A stabilised camera of 145 g hangs under a quadcopter's nose, and this part carries it, with up to 4.3 N in a full-power climb, and forms the nose's lower half in sun and wind; 1,000 a year. From the aircraft's centre (y aft, z from the hinge line), it stands on a plate at z = 17.5 and is clamped by M3 screws at (±28.5, -94.5) and (±37, -103), which run up into a cover that falls from z = 59 at y = -98 to 38 at y = -172. The camera's 23 mm motor passes through on the axis (0, -128), hung from four silicone dampers with 5 mm necks, 1.5 mm long, at (±27, -143) and (±19, -104); its 18.4 mm wide arm, which points aft, reaches 37.7 mm from the axis, or 36.9 mm where it rises past the plate, and lies below z = 23.5, must stop at 92° each way, an 18 mm square satellite receiver needs a flat seat at the tip, and cables go aft.

ASA stands the sun, and one moulding can be floor, wall and stops together.

The floor is 1.5 mm thick at z = 26 to 27.5, just what the damper necks take, and has a 28 mm hole that leaves the motor 2.5 mm all round to move on its dampers. Four posts go down from the floor to the plate, each with a web to the nearest wall. The screws squeeze post and floor between plate and cover, so the thin floor isn't bent by them.

Two 4 mm pegs hang from the floor at (±19, -139.9) down to z = 19.5 and meet the flank of the camera's arm at 92°. They meet it 19 mm out from the axis, so a motor torque of 0.03 N m presses with only 1.6 N.

The outer wall is 1.7 mm up to the floor, thins with its draft to 1.2 mm at its highest edge, follows the cover's underside, and is notched in front for cooling air. A 17 mm wide gap at the back lets the cables out.

The model, in FreeCAD:

```python
"""Nose tray."""

import math

import FreeCAD as App
import Part
from FreeCAD import Vector

FIT = 0.3
RIB_DRAFT, SHUT_OFF = 0.5, 3  # of walls, ribs and bosses; of notches where the halves of a mould meet
ROOT_R = 0.6  # in the inside corners of mouldings
M3_CLEAR = 3.4
FORK_H, PLATE_T = 32, 1.5  # space between the aircraft's two plates, and their thickness; the tray stands on the upper one
INNER = FORK_H / 2  # inner faces of the plates
OUTER = INNER + PLATE_T
BODY_FRONT = -88
NOSE_HALF, NOSE_CORNER, NOSE_TIP, NOSE_LOW, NOSE_WALL, COVER_T = 43.5, -153, -170, 16.3, 1.7, 1.6
NOSE_BACK = BODY_FRONT - FIT
NOSE_ROWS = [  # y, then (x, z) of shoulder, valley and crown
    (NOSE_BACK + 1, (45, 46), (33, 48.5), (24, 55)), (-98, (45, 50), (32, 52.5), (23, 59)), (-172, (45, 30), (13, 34), (5, 38))]
INLET_W, INLET_SILL = 24, 32.5
NOSE_POSTS, NOSE_POST_D = [(s * x, y) for x, y in ((28.5, -94.5), (37, -103)) for s in (-1, 1)], 7.5
FLOOR_LOW, FLOOR_TOP, FLOOR_HOLE = 26, 27.5, 28  # the floor of the nose carries gimbal and satellite module
CABLE_GATE = (17, -103)
YAW_Y = -128
YAW_STOP = 92
DAMPERS = [(s * x, y) for x, y in ((27, -143), (19, -104)) for s in (-1, 1)]
DAMPER_NECK = 5
YAW_PEG_X, YAW_PEG_D, YAW_PEG_LOW = 19, 4, 19.5  # two pegs hang from the floor of the nose and stop the yaw arm
LINK_W = 16
SKIN = 1.2


def both_sides(half):
    """The corners of the +x half, and their mirror image."""
    return half + [(-c[0], *c[1:]) for c in reversed(half)]


def span(size, middle=0):
    return middle - size / 2, middle + size / 2


def polar(radius, angle):
    return radius * math.cos(math.radians(angle)), radius * math.sin(math.radians(angle))


def outline(corners, z, grow=0):
    """A wire around corners, each with centre, radius, first and last angle; those without a radius are square."""
    runs = []
    for x, y, radius, first, last in corners:
        middle = (first + last) / 2
        if radius:
            offsets = [polar(radius + grow, angle) for angle in (first, middle, last)]
        else:
            offsets = [polar(grow * math.sqrt(2), middle)]
        runs.append([Vector(x + dx, y + dy, z) for dx, dy in offsets])
    edges = []
    for run, following in zip(runs, runs[1:] + runs[:1]):
        if len(run) == 3:
            edges.append(Part.Arc(*run).toShape())
        if run[-1].distanceToPoint(following[0]) > 1e-6:
            edges.append(Part.LineSegment(run[-1], following[0]).toShape())
    return Part.Wire(edges)


def tapered(corners, start, end, angle):
    """A prism between two levels, with draft: it shrinks from the first level toward the second, or grows if the angle is negative."""
    grow = -abs(end - start) * math.tan(math.radians(angle))
    return Part.makeLoft([outline(corners, start), outline(corners, end, grow)], True, True)


def tapered_discs(d, places, start, end, angle):
    shrink = abs(end - start) * math.tan(math.radians(angle))
    return [Part.makeCone(d / 2, d / 2 - shrink, abs(end - start), Vector(x, y, start), Vector(0, 0, end - start)) for x, y in places]


def panel(x, y, radius=0):
    """A rectangle between two values on each axis."""
    (left, right), (front, back) = sorted(x), sorted(y)
    return [
        (right - radius, back - radius, radius, 0, 90),
        (left + radius, back - radius, radius, 90, 180),
        (left + radius, front + radius, radius, 180, 270),
        (right - radius, front + radius, radius, 270, 360)]


def rods(d, start, end, places):
    return [Part.makeCylinder(d / 2, end - start, Vector(x, y, start)) for x, y in places]


def nose_plan(inset):
    half, back, tip = NOSE_HALF - inset, NOSE_BACK - inset, NOSE_TIP + inset
    rise = NOSE_CORNER + inset / 2 - tip
    front_r = (half ** 2 + rise ** 2) / (2 * rise)
    front_y = tip + front_r
    corner_r = 7 - inset
    corner_x = half - corner_r
    corner_y = front_y - math.sqrt((front_r - corner_r) ** 2 - corner_x ** 2)
    turn = math.degrees(math.atan2(corner_y - front_y, corner_x))  # where the front arc meets the corner
    back_r = 2 * ROOT_R if inset else 0
    return [
        (0, front_y, front_r, -180 - turn, turn),
        (corner_x, corner_y, corner_r, turn, 0),
        (half - back_r, back - back_r, back_r, 0, 90),
        (back_r - half, back - back_r, back_r, 90, 180),
        (-corner_x, corner_y, corner_r, 180, 180 - turn)]


def under_cover(depth, rows=NOSE_ROWS):
    """All that lies a depth or more below the nose's facets."""
    sections = []
    for y, *facets in rows:
        points = [Vector(x, y, z) for x, z in both_sides([(facets[0][0], 0)] + [(x, z - depth) for x, z in facets])]
        sections.append(Part.makePolygon(points + points[:1]))
    return Part.makeLoft(sections, True, True)


YAW_COVER_HALF = LINK_W / 2 + SKIN
YAW_PEG_Y = (YAW_PEG_X * polar(1, YAW_STOP)[0] - YAW_COVER_HALF - YAW_PEG_D / 2) / polar(1, YAW_STOP)[1]


def tray_room():
    """All that opens downward."""
    room = tapered(nose_plan(NOSE_WALL), NOSE_LOW, FLOOR_LOW, RIB_DRAFT)
    room = room.makeFillet(ROOT_R, [e for e in room.Edges if abs(e.CenterOfMass.z - FLOOR_LOW) < 0.01])
    room = room.fuse(tapered(panel(span(4 * NOSE_HALF), span(14, NOSE_BACK)), NOSE_LOW, OUTER, SHUT_OFF))  # its back stands on the top plate
    room = room.fuse(tapered(panel(span(CABLE_GATE[0]), (CABLE_GATE[1], NOSE_BACK + 3), 2), NOSE_LOW, FLOOR_TOP, SHUT_OFF))
    room = room.removeSplitter()
    for post in tapered_discs(NOSE_POST_D, NOSE_POSTS, OUTER, FLOOR_TOP, -RIB_DRAFT):
        room = room.cut(post)
    for x, y in NOSE_POSTS:  # a web to the nearest wall
        web = panel(span(3, x), (y, NOSE_BACK - 1)) if y > NOSE_BACK - NOSE_POST_D else panel((x, math.copysign(NOSE_HALF - 1, x)), span(3, y))
        room = room.cut(tapered(web, OUTER, FLOOR_TOP, -RIB_DRAFT))
    for peg in tapered_discs(YAW_PEG_D, [(x, YAW_Y + YAW_PEG_Y) for x in span(2 * YAW_PEG_X)], YAW_PEG_LOW, FLOOR_TOP, -RIB_DRAFT):
        room = room.cut(peg)
    for hole in tapered_discs(M3_CLEAR, NOSE_POSTS, FLOOR_TOP, OUTER, -RIB_DRAFT):
        room = room.fuse(hole)
    return room.removeSplitter()


tray = tapered(nose_plan(0), NOSE_LOW, 60, RIB_DRAFT)
tray = tray.makeFillet(1, [e for e in tray.Edges if abs(e.CenterOfMass.z - NOSE_LOW) < 0.01 and e.CenterOfMass.y < NOSE_BACK - 1])
tray = tray.common(under_cover(COVER_T))
tray = tray.cut(tapered(nose_plan(NOSE_WALL + 0.1), FLOOR_TOP, 60, -RIB_DRAFT))
tray = tray.makeFillet(ROOT_R, [e for e in tray.Edges if abs(e.CenterOfMass.z - FLOOR_TOP) < 0.05])
tray = tray.cut(tray_room())
for side in (-1, 1):  # air inlet under the crown
    tray = tray.cut(tapered(panel((side, side * INLET_W / 2), span(10, NOSE_TIP)), INLET_SILL, INLET_SILL + 6, -SHUT_OFF))
for hole in rods(FLOOR_HOLE, FLOOR_LOW, FLOOR_TOP, [(0, YAW_Y)]) + rods(DAMPER_NECK, FLOOR_LOW, FLOOR_TOP, DAMPERS):
    tray = tray.cut(hole)

result = tray.removeSplitter()
Part.show(result)
```
